Both ends of a small motor's stator need a piece that keeps the coils' end turns, 2.1 mm high, off the steel and in place; that makes 10,000 a year. From the axis, the stack has six teeth 2.8 mm wide between 7.3 and 10.5 mm radius, 1.5 mm slot mouths, 0.2 mm slot liners to be kept in, and two 1.1 mm holes at 10.7 mm radius, centred behind two teeth 120 degrees apart. At the rear, a circuit board lies 3.2 mm from the stack, located by two 0.8 mm holes at 7.15 mm radius on the same angles; at the front there is 3.5 mm to a wall with a 17 mm hole, inside a 23 mm housing bore, and a 12.8 mm ring turns within. The winding is dipped in varnish and baked.

One moulding serves both ends. Glass-filled PBT stands the winding tension and the baking, and injection moulding forms the thin lips and pegs at once.

It is a ring 22.6 mm outside, 13.5 mm inside and 3.2 mm high. A trough between an inner lip 0.8 mm thick and an outer rim holds the end turns; its floor is 0.8 mm thick, so the 2.1 mm coils stay below the board. Apart from the mouths, the slot openings are 0.25 mm smaller all round than the steel's, which covers the liners' ends and keeps wire off the edge.

Two 1 mm pegs clock it on the stack. Two 0.7 mm pegs locate the board; at the front they stand unused in the wall's 17 mm hole. The gate sits in a flat 0.4 mm deep on the rim, so its stub stays off the housing.

The part in CadQuery (millimetres):

```python
"""Insulator. Covers one end of the stack and holds the end turns between rim and lips."""

import math
import cadquery as cq

STATOR_BORE = 13
TEETH, TOOTH_W, SHOE_D, SLOT_D, SLOT_MOUTH, SLOT_R = 6, 2.8, 14.6, 21, 1.5, 0.4
OVERHANG = 0.25
INSULATOR_D, INSULATOR_BORE, INSULATOR_H, INSULATOR_T = 22.6, 13.5, 3.2, 0.8
GATE_Y = 0.4 - INSULATOR_D / 2  # a flat behind the bottom tooth keeps the gate's vestige off the body's bore
PEG_ANGLES = (210, 330)
STACK_PEG_D, STACK_PEG_H, STACK_PEG_R = 1, 1.5, 10.7
BOARD_PEG_D, BOARD_PEG_H, BOARD_PEG_R = 0.7, 0.7, (INSULATOR_BORE + INSULATOR_T) / 2
COIL_IN_D, COIL_OUT_D = SHOE_D + 2 * OVERHANG, SLOT_D - 2 * OVERHANG


def polar(r, angle):
    return r * math.cos(math.radians(angle)), r * math.sin(math.radians(angle))


def slot_room(inset):
    """One slot, centred on +x, with its walls moved in by inset."""
    r_in, r_out = SHOE_D / 2 + inset, SLOT_D / 2 - inset
    a_in, a_out = (180 / TEETH - math.degrees(math.asin((TOOTH_W / 2 + inset) / r)) for r in (r_in, r_out))
    return (
        cq.Workplane("XY")
        .moveTo(*polar(r_in, -a_in))
        .lineTo(*polar(r_out, -a_out))
        .threePointArc((r_out, 0), polar(r_out, a_out))
        .lineTo(*polar(r_in, a_in))
        .threePointArc((r_in, 0), polar(r_in, -a_in))
        .close()
        .extrude(INSULATOR_T)
        .edges("|Z")
        .fillet(SLOT_R - inset)
    )


def slot(inset=0):
    """The slot with its mouth, which opens to the bore."""
    mouth = (
        cq.Workplane("XY")
        .center(STATOR_BORE / 2, 0)
        .rect(SHOE_D - STATOR_BORE + 0.8, SLOT_MOUTH)
        .extrude(INSULATOR_H)
    )
    return slot_room(inset).union(mouth)


def peg(d, z):
    """It stands on z = 0, and its tip at z has a lead-in."""
    return cq.Workplane("XY").circle(d / 2).extrude(z).faces(">Z" if z > 0 else "<Z").edges().chamfer(0.2)


# the seams of the turned faces lie on +y, in the middle of a tooth
insulator = (
    cq.Workplane("YZ")
    .polyline(
        [
            (INSULATOR_BORE / 2, 0),
            (INSULATOR_D / 2, 0),
            (INSULATOR_D / 2, INSULATOR_H),
            (COIL_OUT_D / 2, INSULATOR_H),
            (COIL_OUT_D / 2, INSULATOR_T),
            (COIL_IN_D / 2, INSULATOR_T),
            (COIL_IN_D / 2, INSULATOR_H),
            (INSULATOR_BORE / 2, INSULATOR_H),
        ]
    )
    .close()
    .revolve(360, (0, 0), (0, 1))
)

one_slot = slot(OVERHANG)
for k in range(TEETH):
    insulator = insulator.cut(one_slot.rotate((0, 0, 0), (0, 0, 1), k * 360 / TEETH), clean=False)

gate_flat = (
    cq.Workplane("XY")
    .center(0, GATE_Y - INSULATOR_T / 2)
    .rect(INSULATOR_D, INSULATOR_T)
    .extrude(INSULATOR_H)
)
insulator = insulator.cut(gate_flat, clean=False)

for a in PEG_ANGLES:
    stack_peg = peg(STACK_PEG_D, -STACK_PEG_H).translate((*polar(STACK_PEG_R, a), 0))
    board_peg = peg(BOARD_PEG_D, BOARD_PEG_H).translate((*polar(BOARD_PEG_R, a), INSULATOR_H))
    insulator = insulator.union(stack_peg, clean=False).union(board_peg, clean=False)

result = insulator
```
